A small quadcopter needs an upper deck that closes its body and carries a 70 g battery. With the origin midway between the motors (x left, y rearward, mm), it rests on M2 posts at (±10.3, -28.8) and (±8.8, 42) and locates two upright camera plates, 2 thick, at x = ±9.4, whose tabs are 5 long about y = -37.3 and whose front edges begin at y = -44.9. The battery sits on a pad reaching from y = -21 to 19.6, held by a 15 wide strap that loops under the deck about y = 0 and must not creep fore or aft; a hard landing presses the battery down with up to 110 N. It is flown outdoors, and 300 are needed a year.

The deck is a beam between posts 70.8 mm apart with the battery near its middle. I rout it from 2 mm glass-epoxy, 19.2 mm wide at the waist so the strap wraps closely, and wider at both ends round the posts.

Seven curved slots, 1.8 mm wide, lighten the ends. The weakest section is at the rear slot nearest the battery, where 8 mm of width is left. The rear posts take about 44 N, 19 mm away: 840 N mm over 5.3 mm³ is 160 MPa, against roughly 415 MPa for the laminate.

Four ears at y = ±10.8 stand out on either side of the strap and stop it creeping; each has a spare M2 hole. The camera plates' slots are 2.1 x 5.05 mm with corner run-outs for the cutter, and the nose is notched for their front edges.

The part in build123d (millimetres):

```python
"""Top plate."""

import math
from build123d import *

TOP_T = 2
FRONT_POST, REAR_POST = (10.3, -28.8), (8.8, 42)
POSTS = [(side * x, y) for x, y in (FRONT_POST, REAR_POST) for side in (-1, 1)]
M2_CLEAR = 2.2
CUTTER_R = 0.6  # least inside radius of the routed plates
GUARD_X, GUARD_T, GUARD_PLAY = 9.4, 2, 0.05
TAB_Y = -37.3
TAB_L = 5
HORN_Y = -44.9
NOSE_Y = -46.3
NOSE = [(0, -39.2, 7), (7.1, NOSE_Y, 0.5), (GUARD_X - GUARD_T / 2 - GUARD_PLAY, NOSE_Y, 0.3), (GUARD_X - GUARD_T / 2 - GUARD_PLAY, HORN_Y + CUTTER_R, CUTTER_R),
        (GUARD_X + GUARD_T / 2 + GUARD_PLAY, HORN_Y + CUTTER_R, CUTTER_R), (GUARD_X + GUARD_T / 2 + GUARD_PLAY, NOSE_Y, 0.4)]
TOP_HALF = [*NOSE, (12.8, NOSE_Y, 1.2), (12.8, -26.5, 5), (9.6, -21, 6), (9.6, 24, 20), (12.5, 45.5, 3), (6, 45.5, 3), (0, 41, 6)]
EAR_AT, EAR_R = (10, 10.8), 2.9  # spare holes beside the strap
FRONT_CHEVRONS, FRONT_CHEVRON_PITCH, FRONT_CHEVRON_W = -35.3, 4.8, 4
REAR_CHEVRONS, REAR_CHEVRON_PITCH, REAR_CHEVRON_W = 32, 5.4, 4.7
CHEVRON_SWEEP, CHEVRON_SLOT = 1.7, 1.8


def outline(corners):
    """A face from corners (x, y, radius)."""
    points, bends = [Vector(c[:2]) for c in corners], []
    for before, point, after, (_, _, radius) in zip(points[-1:] + points, points, points[1:] + points[:1], corners):
        back, on = (before - point).normalized(), (after - point).normalized()
        half = math.radians(back.get_angle(on)) / 2
        bends.append([point + back * (radius / math.tan(half)), point + (back + on).normalized() * (radius / math.sin(half) - radius), point + on * (radius / math.tan(half))] if radius else [point])
    arcs = [Edge.make_three_point_arc(*bend) for bend in bends if len(bend) == 3]
    face = Face(Wire([*arcs, *[Edge.make_line(a[-1], b[0]) for a, b in zip(bends, bends[1:] + bends[:1])]]))
    return face if face.normal_at().Z > 0 else -face


def both_sides(half):
    return [*half, *[(-x, y, r) for x, y, r in reversed(half) if x]]


def sharp_corners(face):
    """The vertices at which the outline kinks."""
    ends = [(tuple(edge @ t), edge % t) for edge in face.edges() for t in (0, 1)]
    meeting = [(v, [way for point, way in ends if math.dist(point, at) < 1e-4]) for v in face.vertices() for at in [tuple(v)]]
    return [v for v, ways in meeting if len(ways) == 2 and abs(ways[0].dot(ways[1])) < 0.999]


TAB_SLOTS = [(side * GUARD_X, TAB_Y) for side in (-1, 1)]


def tab_slot():
    """It fits a camera plate's tab on all four sides."""
    width, length = GUARD_T + 2 * GUARD_PLAY, TAB_L + GUARD_PLAY
    with BuildSketch(mode=Mode.PRIVATE) as slot:
        Rectangle(width, length)
        with GridLocations(width, length - 2 * CUTTER_R, 2, 2):
            Circle(CUTTER_R)  # the cutter runs out sideways at the corners
    return slot.face()


def chevron(half_width, sweep):
    with BuildSketch(mode=Mode.PRIVATE) as slot:
        SlotArc(Edge.make_three_point_arc((-half_width, sweep), (0, 0), (half_width, sweep)), CHEVRON_SLOT)
    return slot.face()


ears = [(side * EAR_AT[0], end * EAR_AT[1]) for side in (-1, 1) for end in (-1, 1)]
front_slot, rear_slot = chevron(FRONT_CHEVRON_W, -CHEVRON_SWEEP), chevron(REAR_CHEVRON_W, CHEVRON_SWEEP)
with BuildPart() as plate:
    with BuildSketch() as plan:
        add(outline(both_sides(TOP_HALF)))
        with Locations(*ears):
            Circle(EAR_R)
        fillet(sharp_corners(plan.face()), 1.5)
        with Locations(*TAB_SLOTS):
            add(tab_slot(), mode=Mode.SUBTRACT)
        with Locations(*[(0, FRONT_CHEVRONS + k * FRONT_CHEVRON_PITCH) for k in range(4)]):
            add(front_slot, mode=Mode.SUBTRACT)
        with Locations(*[(0, REAR_CHEVRONS - k * REAR_CHEVRON_PITCH) for k in range(3)]):
            add(rear_slot, mode=Mode.SUBTRACT)
    extrude(amount=TOP_T)
    with Locations(*POSTS, *ears):
        Hole(M2_CLEAR / 2)

result = plate.part
```
